A motor's power cable, 8.5 mm across, leaves its outlet cap through an arch in the wall. We need the piece that seals it there to IP65.

Datum: the cap's lower edge, at the wall's outer face. The arch is 11.3 mm wide at the foot and 11 at the cable's centre, 5.6 mm up, with a round top. The wall is 2 mm thick and leans inward by 3°. Below lies a flat rubber gasket. Inside, a rib stands 4 mm in from the datum. Pull and twist on the cable are taken behind that rib, so this piece only seals; still, it must not work its way out of the arch. It is laid in place on the cable before the cap comes down over it from above. Oil mist, up to 90 °C or so. One for each motor, 20,000 a year.

Sealing an arch, a round cable and a flat gasket at once calls for a soft block that is slightly too big for its place. It is moulded in NBR, for the oil.

The body has the arch's own shape, 0.2 mm larger on each side and at the foot, so closing the cap squeezes it against wall and gasket. The hole is 8.3 mm on an 8.5 mm cable.

Behind the wall is a flange 1.4 mm thick, with square shoulders 12.8 mm wide. It is too wide for the arch, so the bush can't come out forwards, and the rib behind stops it going in. The flange starts 2.6 mm in: the leaning wall's inner face is about 2.5 mm in at the height of the shoulders.

The front ends 0.8 mm inside the wall's face at the foot, and still 0.2 inside at the top of the arch, where it is less likely to be rubbed. The mould parts at the flange's face.

CAD program (FreeCAD, mm):

```python
"""Power bush. The origin is the datum at the middle of the arch; y points up, and z out of the wall."""

import FreeCAD as App
import Part
from FreeCAD import Vector

CAP_WALL = 2
CABLE_H = 5.6
POWER_CABLE_D, POWER_BUSH_W = 8.5, 11
BUSH_SUNK, BUSH_FLANGE, BUSH_LIP, BUSH_SQUEEZE = 0.8, 1.4, 0.9, 0.2


def arch(width, foot=0.0):
    """The opening for a cable bush, and the bush's own section."""
    right = Vector(width / 2, CABLE_H, 0)
    left = Vector(-width / 2, CABLE_H, 0)
    sides = Part.makePolygon([right, Vector(width / 2 + 0.15, foot, 0), Vector(-width / 2 - 0.15, foot, 0), left])
    top = Part.Arc(left, Vector(0, CABLE_H + width / 2, 0), right).toShape()
    return Part.Face(Part.Wire(sides.Edges + [top]))


def bush_depth(wall):
    return wall + 0.6


width = POWER_BUSH_W
cable = POWER_CABLE_D
wall = CAP_WALL

back = -bush_depth(wall) - BUSH_FLANGE

section = arch(width + 2 * BUSH_SQUEEZE, -BUSH_SQUEEZE)
body = section.translated(Vector(0, 0, -BUSH_SUNK)).extrude(Vector(0, 0, back + BUSH_SUNK))
flange = Part.makeBox(width + 2 * BUSH_LIP, CABLE_H + width / 3, BUSH_FLANGE, Vector(-width / 2 - BUSH_LIP, 0, back))
hole = Part.makeCylinder(cable / 2 - BUSH_SQUEEZE / 2, -back + 2, Vector(0, CABLE_H, back - 1))

result = body.fuse(flange).cut(hole).removeSplitter()
Part.show(result)
```
